This is the part that a hand moves to switch a 600 V circuit breaker. It rides on a rocking steel yoke and must hide the live mechanism below. Sizes are in mm from the yoke's pivot: x toward ON, z toward the user.

- Yoke bridge: outer face at z = 38.5, 1.5 thick. Two tabs, 11.4 wide, reach x = ±11.5 from legs that end at ±8.5.
- Two spring hooks stand 2 above the bridge, between x = −5 and 2.4.
- Swing: 17° toward ON, 10.7° the other way.
- Cover: slot 16.4 wide from x = −15 to 19.8, outer face at z = 47.3. Its arched underside has a radius of 44.45.
- Side walls 34 apart; two lugs 23.3 apart between x = −25 and −19.
- The slot must stay covered throughout the swing.
- Door at z = 79; up to 50 N at the tip.
- 100,000 a year, insulating, near arcs.

The handle must insulate and stand heat, so it is compression moulded in BMC. A skirt of radius 44 and 2 thick runs 0.45 below the cover's arch. It is 57 long and reaches 40° each way, which covers both slot ends at either limit. It is 32.6 wide, but narrows to 22 on the OFF side to pass between the lugs.

No screw is needed. A saddle slides sideways on to the yoke's tabs and hooks about 2 mm under each, and the side walls then keep it there. Two side cores form these slots. A groove across the saddle clears the spring hooks.

The grip is 10.4 × 14 at its root and tapers to its tip at 63.8. With 50 N at the tip, the root sees 50 × 20 = 1,000 N mm, or about 4 MPa. A low rib stands on the OFF side.

CAD program (CadQuery, mm):

```python
"""Handle. Its saddle slides sideways on to the yoke's two tabs and hooks under them."""

import cadquery as cq

PITCH = 35
SIDES = (-1, 1)
GRIP_R, GRIP_T, GRIP_W, GRIP_TAPER = 63.8, 10.4, 14, 4.2  # handle
STEEL_T = 1.5
PLAY = 0.1
YOKE_R = 38.5
YOKE_W = 17
YOKE_TAB = 11.5
ANCHOR_X = -1.5  # middle of the groove for the spring hooks, which sit a little to the OFF side
SKIRT_R, SKIRT_T, SKIRT_W, SKIRT_L, SKIRT_Z, SADDLE_W = 44, 2, 32.6, 57, 32.3, 12
TAIL_X, TAIL_W = -10, 22  # the skirt narrows between the cover's lugs

plan = (
    cq.Workplane("XY", origin=(0, 0, SKIRT_Z))
    .moveTo(-SKIRT_L / 2, -TAIL_W / 2)
    .lineTo(TAIL_X - 0.5, -TAIL_W / 2)
    .tangentArcPoint((TAIL_X, -TAIL_W / 2 - 0.5), relative=False)
    .lineTo(TAIL_X, -SKIRT_W / 2 + 2)
    .tangentArcPoint((TAIL_X + 2, -SKIRT_W / 2), relative=False)
    .lineTo(SKIRT_L / 2, -SKIRT_W / 2)
    .lineTo(SKIRT_L / 2, SKIRT_W / 2)
    .lineTo(TAIL_X + 2, SKIRT_W / 2)
    .tangentArcPoint((TAIL_X, SKIRT_W / 2 - 2), relative=False)
    .lineTo(TAIL_X, TAIL_W / 2 + 0.5)
    .tangentArcPoint((TAIL_X - 0.5, TAIL_W / 2), relative=False)
    .lineTo(-SKIRT_L / 2, TAIL_W / 2)
    .close()
    .extrude(SKIRT_R + 1 - SKIRT_Z, taper=1)
)
skirt = (
    cq.Workplane("XZ", origin=(0, PITCH / 2, 0))
    .circle(SKIRT_R)
    .circle(SKIRT_R - SKIRT_T)
    .extrude(PITCH)
    .intersect(plan)
)

# the saddle narrows downwards and ends inside the skirt's wall
saddle = (
    cq.Workplane("YX", origin=(0, 0, SKIRT_R))
    .rect(SADDLE_W, 2 * (YOKE_TAB + 2.6))
    .extrude(SKIRT_R - (YOKE_R - STEEL_T - 1.8), taper=1)
    .intersect(
        cq.Workplane("XZ", origin=(0, PITCH / 2, 0)).circle(SKIRT_R - SKIRT_T / 2).extrude(PITCH)
    )
)

yoke_pocket = (
    cq.Workplane("XY", origin=(0, 0, SKIRT_Z))
    .rect(YOKE_W + 1.8, SKIRT_W)
    .extrude(YOKE_R - SKIRT_Z, taper=1)
)
hook_pocket = (
    cq.Workplane("XY", origin=(ANCHOR_X, 0, YOKE_R))
    .rect(8.8, SKIRT_W)
    .extrude(2.7, taper=5)  # passes over the springs' hooks
)

# the handle's slots for the tabs of the yoke
tab_end = YOKE_TAB + PLAY / 2
tab_slots = (
    cq.Workplane("XZ", origin=(0, SKIRT_W / 2, 0))
    .pushPoints([(side * (YOKE_W / 2 + tab_end) / 2, YOKE_R - (STEEL_T + PLAY) / 2) for side in SIDES])
    .rect(tab_end - YOKE_W / 2, STEEL_T + PLAY)
    .extrude(SKIRT_W)
)

grip = (
    cq.Workplane("XY", origin=(0, 0, SKIRT_R - 1))
    .placeSketch(cq.Sketch().rect(GRIP_T, GRIP_W).vertices().fillet(2.5))
    .extrude(GRIP_R - (SKIRT_R - 1), taper=GRIP_TAPER)
    .faces(">Z")
    .edges()
    .fillet(0.6)
)
rib = (
    cq.Workplane("XY", origin=(-(GRIP_T / 2 + 0.4) / 2, 0, SKIRT_R - 1))
    .rect(GRIP_T / 2 + 0.4, GRIP_W - 6)
    .extrude(53 - (SKIRT_R - 1), taper=GRIP_TAPER)  # rib on the OFF side
)

handle = (
    skirt.union(saddle)
    .cut(yoke_pocket)
    .cut(hook_pocket)
    .cut(tab_slots)
    .union(grip)
    .union(rib)
)

result = handle
```
